Compressed air runs along the outside of a cutting table, at foot height, to a row of valves. The tubes need a cover against sparks and knocks from feet and trolleys. Heights are from the floor, distances from the wall's outer face.

- The wall section is 2800 long. Keep 5 or more clear of each end, where the next section joins.
- 8 mm tubes run lengthwise, centred 11 out, between heights 140 and 172.
- Tubes rise to the valves anywhere along the length. Valve ports, 11 across and also centred 11 out, reach down to 182.
- The valve bodies start at 190 and must stay free.
- Tubes must be laid and replaced with the cover in place.
- 120 a year.

The tubes need a shelf under them, a face in front and a way up to the valves. One folded channel gives all three: a lower flange against the wall at height 42, a face 60 mm out, and an upper flange at 188 that turns back towards the wall.

The upper flange stops 22 mm short of the wall. An 11 mm port centred in that gap has 5.5 mm on either side, and a tube can be fed in anywhere along the length without cutting holes. The top lies 2 mm under the valves.

It is S235 sheet, 3.04 mm thick, laser-cut and folded. A 500 N kick at the top, spread over 400 mm, bends the lower flange with 500 x 146 / 616 = 118 MPa. Only the lower flange meets the wall, so one seam holds it. At 2787.3 mm long it stays 6.35 mm short of each end of the section.

The model, in FreeCAD:

```python
"""Ledge."""

import FreeCAD as App
import Part
from FreeCAD import Vector

PLATE = 6.35
SHEET = 3.04
BEND = 4  # inside radius
ZONE = 560
ZONES = 5
MODULE = ZONE * ZONES  # as long as the brake takes
LEDGE, LEDGE_Z, LEDGE_GAP = 60, (42, 188), 22


def bend_edges(shape, x):
    """The edges at x that run the length of the sheet."""
    return [e for e in shape.Edges
            if abs(e.CenterOfMass.x - x) < 1e-3 and abs(e.CenterOfMass.y) < 1e-3]


def make_ledge():
    # hides the air main
    half = MODULE / 2 - PLATE
    low, high = LEDGE_Z
    points = [
        (-LEDGE_GAP, high),
        (-LEDGE, high),
        (-LEDGE, low),
        (0, low),
        (0, low + SHEET),
        (-LEDGE + SHEET, low + SHEET),
        (-LEDGE + SHEET, high - SHEET),
        (-LEDGE_GAP, high - SHEET),
    ]
    section = Part.makePolygon([Vector(x, -half, z) for x, z in points + points[:1]])
    ledge = Part.Face(section).extrude(Vector(0, 2 * half, 0))
    ledge = ledge.makeFillet(BEND + SHEET, bend_edges(ledge, -LEDGE))
    ledge = ledge.makeFillet(BEND, bend_edges(ledge, -LEDGE + SHEET))
    return ledge


result = make_ledge()
Part.show(result)
```
